This housing turns on a robot's upper arm and carries everything beyond the elbow. Datum: elbow axis y; x toward the wrist, z up, mm.

- Elbow reducer: flange face at y −42, 145 across, spigot 124, twelve M6 on a 135 circle.
- Its motor, coaxial from the other side: face at y 0, 80 square, pilot 70, four M5 on a 90 circle.
- Roll unit: face at x 110, M6 at y −50 and 96, z 80 and 180, two 4 mm dowels. Its motor, 60 square, lies at y 61, z 130 and reaches back to x −38.
- Wire feeder, 8 kg, on a flat at z 193: M6 at x 5 and 75, y ±28.
- Cables enter from −y by an M32 fitting at x 42, z 140; their plugs need access.
- Stop blocks on the −y side, radius 97, at 44° and 88°: 4.2 kN.
- Also: a rear cover at x −50, four M5; on the −y side an M16 sensor socket at x 88, z 164, and a 6 mm mastering hole at radius 97, 11°; an M10 grease inlet to the elbow reducer; a sunk M5 screw through the top at x −12, y 0, for a cable clip inside; a spare M5 thread on the −y side at x −40, z 108.
- Peak torque 412 N m. Spatter. 1,500 a year.

The elbow drive needs a drum across the arm and the roll motor a box above it. I join them in one A356 sand casting, light because the shoulder lifts it.

The box has walls of 8 to 11 mm, but for one spot, and runs from x −50 to 110, open at both ends. One core forms it, the roll unit closes the front, and the rear opening gives access to the plugs. The roll motor has 9 mm to the far wall.

The thin spot is above the elbow reducer, where the recess round its flange passes the box's rounded lower corner. A recess of 158 mm would come within 0.5 mm of that corner, and a slight shift of the core would open a hole there. The whole recess has to be small, not only its milled floor: a cast pocket 161 mm wide in front of that would still leave just 1.4 mm. So I cast it at 142 mm and mill it to 148 mm over its full depth of 20 mm. It clears the 145 mm flange by 1.5 mm all round and leaves 4.8 mm of metal.

In the drum a 15 mm wall separates reducer and motor. Both seats are cut in one set-up, so they share an axis. The reducer's screws hold by friction: 12 × 13 kN × 0.15 × 67.5 mm = 1,580 N m against 412.

The upper stop block sits over the hollow box, so a boss inside the wall gives its screws 16 mm of metal. A web with a 90 mm radius blends drum and box. The top is milled flat for the feeder.

The part in CadQuery (millimetres):

```python
"""Elbow housing."""

from math import cos, hypot, radians, sin, sqrt, tan
import cadquery as cq


def up(z, x=0, y=0):
    return cq.Plane((x, y, z), (1, 0, 0), (0, 0, 1))


def near(y, x=0, z=0):
    return cq.Plane((x, y, z), (1, 0, 0), (0, -1, 0))


def far(y, x=0, z=0):
    return cq.Plane((x, y, z), (1, 0, 0), (0, 1, 0))


def front(x, y=0, z=0):
    return cq.Plane((x, y, z), (0, 1, 0), (1, 0, 0))


def back(x, y=0, z=0):
    return cq.Plane((x, y, z), (0, 1, 0), (-1, 0, 0))


def polar(r, angle):
    return r * cos(radians(angle)), r * sin(radians(angle))


def about_y(r, angle, y):
    """Looks outward from the y axis."""
    x, z = polar(1, angle)
    return cq.Plane((r * x, y, r * z), (0, 1, 0), (x, 0, z))


def ring(count, d, first=0):
    return [polar(d / 2, first + 360 * k / count) for k in range(count)]


def grid(x, y):
    return [(i * x / 2, j * y / 2) for i in (-1, 1) for j in (-1, 1)]


PITCH = {5: 0.8, 6: 1, 8: 1.25, 10: 1.5}
CLEARANCE = {5: 5.5}
SPOT_FACE = {5: 10}
CENTRE = ((0, 0),)

ELBOW_RISE = 130
DRAFT = 1.5
LEAN = tan(radians(DRAFT))
STOCK = 3  # on cast faces that are machined
J3_LOWEST, J3_MASTER = -85, -80
MASTER_PIN = 6
J3_SERVO_PILOT, J3_SERVO_CIRCLE = 70, 90
J3_GEAR_FLANGE = (145, 22, 38)  # Diameter, start and end of the case's widest step.
J3_GEAR_SPIGOT = 124
MOTOR_WALL = 15  # between each coaxial motor and its reducer
PORT_BOSS = 52
FITTING_M = 32
J3_Y = -80
PEG_R = 97
BLOCK, BLOCK_ANGLES, BLOCK_LEAD = (44, 20, 18), (44, 88), 28  # the elbow's stop blocks, whose middles stay so many degrees from the stop pegs on the upper arm
BLOCK_BOSS, BLOCK_BOSS_DROP = (46, 40, 16), 8  # for the second block's threads: length, height, depth from its seat; it runs down into the housing's floor
CASE_REAR, CASE_FRONT, CASE_NEAR, CASE_FAR, CASE_HALF, CASE_R, CASE_WALL = -50, 110, -62, 108, 63, 14, 8
ROOM_R = 27
ELBOW_R, ELBOW_END, J3_CUP_R = 79, 46, 61
WEB_OUTLINE = ((-34, 80), (-60, 28), (0, -40), (76, -14), (107, 56), (107, 80))
THROAT_R = 90  # the web's hollow blend from the drum up to the nose
J3_FACE = J3_Y + J3_GEAR_FLANGE[2]
J3_FLANGE_D = J3_GEAR_FLANGE[0] + 3  # the whole recess round the flange; a wider one would come too near the box's room
J3_SPIGOT_DEPTH = 13
INLET_X, INLET_Z, INLET_Y = 42, 140, CASE_NEAR + 1
CORNERS = [(y, z) for y in (CASE_NEAR + 12, CASE_FAR - 12) for z in (13 - CASE_HALF, CASE_HALF - 13)]
COVER_T = 2
EAR_ANGLE = BLOCK_ANGLES[0] + J3_LOWEST - BLOCK_LEAD - J3_MASTER
DOWELS = [(CASE_NEAR + 24, CASE_HALF - 5), (CASE_FAR - 24, 5 - CASE_HALF)]


def block_seat(angle):
    x, z = polar(PEG_R, angle)
    along_x, along_z = polar(1, angle + 90)
    return cq.Plane((x, CASE_NEAR + 1, z), (along_x, 0, along_z), (0, -1, 0))


def bore(body, face, d, depth, lead=0, spots=CENTRE):
    """Round holes that go into a face, with a lead-in chamfer."""
    body = body.cut(cq.Workplane(face).pushPoints(spots).circle(d / 2).extrude(-depth))
    if lead:
        body = body.cut(cq.Solid.makeCone(d / 2 + lead, d / 2, lead, face.origin, face.zDir * -1))
    return body


def tap(body, face, m, reach, spots=CENTRE):
    """Blind threads for screws that reach so far into a face."""
    thread_depth = reach + 2 * PITCH[m]
    body = bore(body, face, m, thread_depth, spots=spots)
    return bore(body, face, m - PITCH[m], thread_depth + 3 * PITCH[m], spots=spots)


def skim(body, face, length, width, height):
    """Takes off what stands above a face."""
    return body.cut(cq.Workplane(face).rect(length, width).extrude(height))


def boss(face, r, height):
    """A drafted round that rises from a face."""
    return cq.Solid.makeCone(r, r - height * LEAN, height, face.origin, face.zDir)


def hollow(face, r, depth):
    """A drafted round pocket."""
    return cq.Solid.makeCone(r, r - depth * LEAN, depth, face.origin, face.zDir * -1)


def rounded(length, width, corner):
    return cq.Sketch().rect(length, width).vertices().fillet(corner)


def crowned(face, u0, u1, v0, v1):
    """A rectangle whose two u sides lean in from the parting at v = 0."""
    return cq.Workplane(face).polyline([
        (u0 - v0 * LEAN, v0), (u1 + v0 * LEAN, v0), (u1, 0),
        (u1 - v1 * LEAN, v1), (u0 + v1 * LEAN, v1), (u0, 0),
    ]).close()


def web_outline():
    (x0, z0), (x1, z1) = WEB_OUTLINE[3:5]
    chord = hypot(x1 - x0, z1 - z0)
    sagitta = THROAT_R - sqrt(THROAT_R**2 - chord**2 / 4)
    throat = (
        (x0 + x1) / 2 - sagitta * (z1 - z0) / chord,
        (z0 + z1) / 2 + sagitta * (x1 - x0) / chord,
    )
    return (
        cq.Sketch()
        .segment(WEB_OUTLINE[4], WEB_OUTLINE[5])
        .segment(WEB_OUTLINE[5], WEB_OUTLINE[0])
        .segment(WEB_OUTLINE[0], WEB_OUTLINE[1])
        .segment(WEB_OUTLINE[1], WEB_OUTLINE[2])
        .segment(WEB_OUTLINE[2], WEB_OUTLINE[3])
        .arc(WEB_OUTLINE[3], throat, WEB_OUTLINE[4])
        .assemble()
        .vertices()
        .fillet(8)
    )


def elbow_body():
    """The elbow housing as cast, without its cored room; the mould parts at y = 0."""
    # Across the housing; its top and bottom lean in from the parting at y = 0.
    section = cq.Plane((CASE_REAR - 10, 0, ELBOW_RISE), (0, 0, 1), (-1, 0, 0))
    body = (
        crowned(section, -CASE_HALF - STOCK, CASE_HALF + STOCK, CASE_NEAR, CASE_FAR)
        .extrude(-(CASE_FRONT - CASE_REAR + 20))
        .edges("|X").edges("<Y or >Y").fillet(CASE_R)
    )
    body = body.intersect(crowned(up(0), CASE_REAR - STOCK - 2, CASE_FRONT + STOCK + 2, -120, 120).extrude(250))

    web = web_outline()
    body = body.union(cq.Workplane(near(0)).placeSketch(web).extrude(-CASE_NEAR - 0.5, taper=DRAFT))
    body = body.union(cq.Workplane(near(0)).placeSketch(web).extrude(-(ELBOW_END - 6), taper=DRAFT))
    body = body.union(boss(near(0), ELBOW_R, STOCK - J3_FACE))
    body = body.union(boss(far(0), ELBOW_R, ELBOW_END))

    for height in (-CASE_NEAR - 0.5, -6):
        ear = (
            cq.Workplane(near(0))
            .pushPoints([polar(PEG_R - 10, EAR_ANGLE)])
            .slot2D(20 + 18, 18, EAR_ANGLE)
            .extrude(height, taper=DRAFT)
        )
        body = body.union(ear)

    return (
        body
        .cut(hollow(near(CASE_NEAR - 1), J3_FLANGE_D / 2 - STOCK, J3_FACE - STOCK - CASE_NEAR + 1))
        .cut(hollow(near(CASE_NEAR - 1, ELBOW_R, -4), 12, J3_FACE - STOCK - CASE_NEAR + 1))
        .cut(hollow(near(J3_FACE - STOCK), J3_GEAR_SPIGOT / 2 - STOCK, J3_SPIGOT_DEPTH))
        .cut(hollow(near(J3_FACE), 54, -MOTOR_WALL - J3_FACE))
        .cut(hollow(far(ELBOW_END), J3_CUP_R, ELBOW_END - STOCK))
    )


def elbow_core():
    """The room of the roll drive, with a print at each end."""
    room = (
        cq.Workplane(front(CASE_REAR - 40, (CASE_NEAR + CASE_FAR) / 2, ELBOW_RISE))
        .placeSketch(rounded(CASE_FAR - CASE_NEAR - 2 * CASE_WALL, 2 * (CASE_HALF - CASE_WALL), ROOM_R))
        .extrude(CASE_FRONT - CASE_REAR + 80)
    )
    block_boss = (
        cq.Workplane(far(CASE_NEAR + 1, *polar(PEG_R, BLOCK_ANGLES[1])))
        .center(0, BLOCK_BOSS_DROP)
        .placeSketch(rounded(*BLOCK_BOSS[:2], 8))
        .extrude(BLOCK_BOSS[2], taper=DRAFT)
    )
    return room.cut(block_boss)


elbow = elbow_body().cut(elbow_core())
elbow = skim(elbow, front(CASE_FRONT, 0, ELBOW_RISE - 8), 260, 2 * CASE_HALF + 24, 8)
elbow = skim(elbow, back(CASE_REAR, 0, ELBOW_RISE + 6), 260, 2 * CASE_HALF + 20, 8)
elbow = skim(elbow, up(ELBOW_RISE + CASE_HALF), 260, 260, 8)

# J3 gear and motor
elbow = bore(elbow, near(CASE_NEAR - 1), J3_FLANGE_D, J3_FACE - CASE_NEAR + 1)
elbow = bore(elbow, near(J3_FACE), J3_GEAR_SPIGOT, J3_SPIGOT_DEPTH, 1)
elbow = bore(elbow, far(STOCK), 114, STOCK)
elbow = bore(elbow, far(0), J3_SERVO_PILOT, MOTOR_WALL, 0.5)

# Inlet, stop block pads, sensor, side screw pad and ear pin
elbow = bore(elbow, near(INLET_Y - 2, INLET_X, INLET_Z), PORT_BOSS + 4, 2)
elbow = bore(elbow, near(INLET_Y, INLET_X, INLET_Z), FITTING_M, 12)
elbow = bore(elbow, near(CASE_NEAR - 1), 52, 2, spots=[polar(PEG_R, angle) for angle in BLOCK_ANGLES])
elbow = bore(elbow, near(CASE_NEAR - 1, 88, 164), 22, 2)
elbow = bore(elbow, near(CASE_NEAR + 1, 88, 164), 16, 13)
elbow = bore(elbow, near(CASE_NEAR - 1, -40, 108), 14, 2)
elbow = bore(elbow, near(CASE_NEAR), MASTER_PIN, 12, spots=[polar(PEG_R, EAR_ANGLE)])

# An M10 thread for a plug or a nipple, and the way on from it.
J3_INLET = about_y(ELBOW_R, 210, -22)  # the grease leaves by the plugs in the upper arm
elbow = bore(elbow, J3_INLET, 10, 14)
elbow = bore(elbow, J3_INLET, 10 - PITCH[10], 26)

# Nose dowels and elbow clip
elbow = bore(elbow, front(CASE_FRONT, 0, ELBOW_RISE), 4, 8, spots=DOWELS)
elbow = bore(elbow, up(ELBOW_RISE + CASE_HALF - 5, -12), CLEARANCE[5], CASE_WALL - 5)
elbow = bore(elbow, up(ELBOW_RISE + CASE_HALF, -12), SPOT_FACE[5], 5)

# Blind threads: J3 case, nose, rear cover and lower block screws
elbow = tap(elbow, near(J3_FACE), 6, 30 - (J3_GEAR_FLANGE[2] - J3_GEAR_FLANGE[1]), ring(12, 135, 15))
elbow = tap(elbow, front(CASE_FRONT, 0, ELBOW_RISE), 6, 30 - 16, CORNERS)
elbow = tap(elbow, back(CASE_REAR, 0, ELBOW_RISE), 5, 12 - COVER_T, CORNERS)
elbow = tap(elbow, block_seat(BLOCK_ANGLES[0]), 8, 20 - (BLOCK[2] - 8), [(-11, 0), (11, 0)])

# Through threads: J3 motor, side, upper block and saddle screws
elbow = bore(elbow, far(0), 5, MOTOR_WALL, spots=ring(4, J3_SERVO_CIRCLE, 45))
elbow = bore(elbow, near(CASE_NEAR + 1, -40, 108), 5, CASE_WALL - 1)  # in a spare thread for the user's leads
elbow = bore(elbow, block_seat(BLOCK_ANGLES[1]), 8, BLOCK_BOSS[2], spots=[(-11, 0), (11, 0)])
elbow = bore(elbow, up(ELBOW_RISE + CASE_HALF, 40), 6, CASE_WALL, spots=grid(70, 56))

result = elbow
```
